Design the upright that carries one side of a demolition robot's arm on its turntable; each robot has two, with inner faces 81 mm from the middle. Heights are from the 25 mm deck's top, lengths from the slewing axis. The arm's pivot boss, with a 72 mm spigot, sits 600 mm ahead and 140 mm up. The lifting cylinder's boss, with a 60 mm spigot, sits 320 mm ahead and 120 mm up. A cross plate 312 mm behind the axis closes the rear. Hose bundles about 80 mm wide and 75 mm high must cross just above the deck, at the axis and 220 mm ahead of it. At relief pressure the cylinder pushes 228 kN almost straight down, the pivot pulls up as hard, and the two uprights share this. Rubble falls on it. We build 240 a year.

The two pins pull against each other 280 mm apart, so each plate sees 114 × 0.28 = 32 kN m. A short bracket would hand all of that to the deck at one spot. I make the cheek a beam 972 mm long on its foot, back past the slewing axis to the rear plate, and weld it along the deck.

It is 12 mm S355, laser-cut flat. At the cylinder's pin it is about 214 mm deep. With a 100 mm strip of deck as its lower flange the section modulus is about 168 cm³, which gives 190 MPa at relief pressure.

The front is rounded at 80 mm about the pivot, leaving 44 mm of plate round the boss. Both boss holes are 0.2 mm over their spigots, for welding. Two windows, 90 mm wide and 85 and 90 mm high, let the hoses cross. They lie behind the cylinder's pin, out of the heavy shear between the pins, and have 20 mm corners. The bending runs on past that pin, though. The front window leaves 102 mm of plate above it and a section modulus of about 154 cm³, so bending alone may reach 207 MPa there, more than at the pin; S355 yields at 355. What shear is left behind the pin adds to that at the window's corners.

The part in OpenSCAD (millimetres):

```openscad
// Cheek, in side view: x runs ahead from the slewing axis, and y up from the ground, which lies 630 mm below the deck's top.

$fn = 96;

WELD_GAP = 0.2;
SHOULDER = [600, 770];
REACH_FOOT = [320, 750];
SIDE_T = 12;
FORK_SPIGOT = 72;
LUG_SPIGOT = 60;
DECK_Z = 605;
DECK_T = 25;
FLOOR = DECK_Z + DECK_T;
SLOT_BACK = 312;
CHEEK_FOOT = 660;
CHEEK_TAIL = 830;
CHEEK_WINDOWS = [[175, 655, 265, 740], [-45, 655, 45, 745]];  // for the hose bundles 220 mm ahead of the slewing axis, and at it
SHOULDER_R = 80;
WINDOW_R = 20;

// The hole in a plate for a boss or tube that is welded in.
function seat(d) = d + WELD_GAP;

module oblong(window, r) {
    translate([window[0], window[1]])
        offset(r = r) offset(delta = -r)
            square([window[2] - window[0], window[3] - window[1]]);
}

module outline() {
    hull() {
        polygon([[-SLOT_BACK, FLOOR], [CHEEK_FOOT, FLOOR], SHOULDER, [-SLOT_BACK, CHEEK_TAIL]]);
        translate(SHOULDER) circle(r = SHOULDER_R);
    }
}

linear_extrude(height = SIDE_T)
    difference() {
        outline();
        translate(SHOULDER) circle(d = seat(FORK_SPIGOT));
        translate(REACH_FOOT) circle(d = seat(LUG_SPIGOT));
        for (window = CHEEK_WINDOWS)
            oblong(window, WINDOW_R);
    }
```
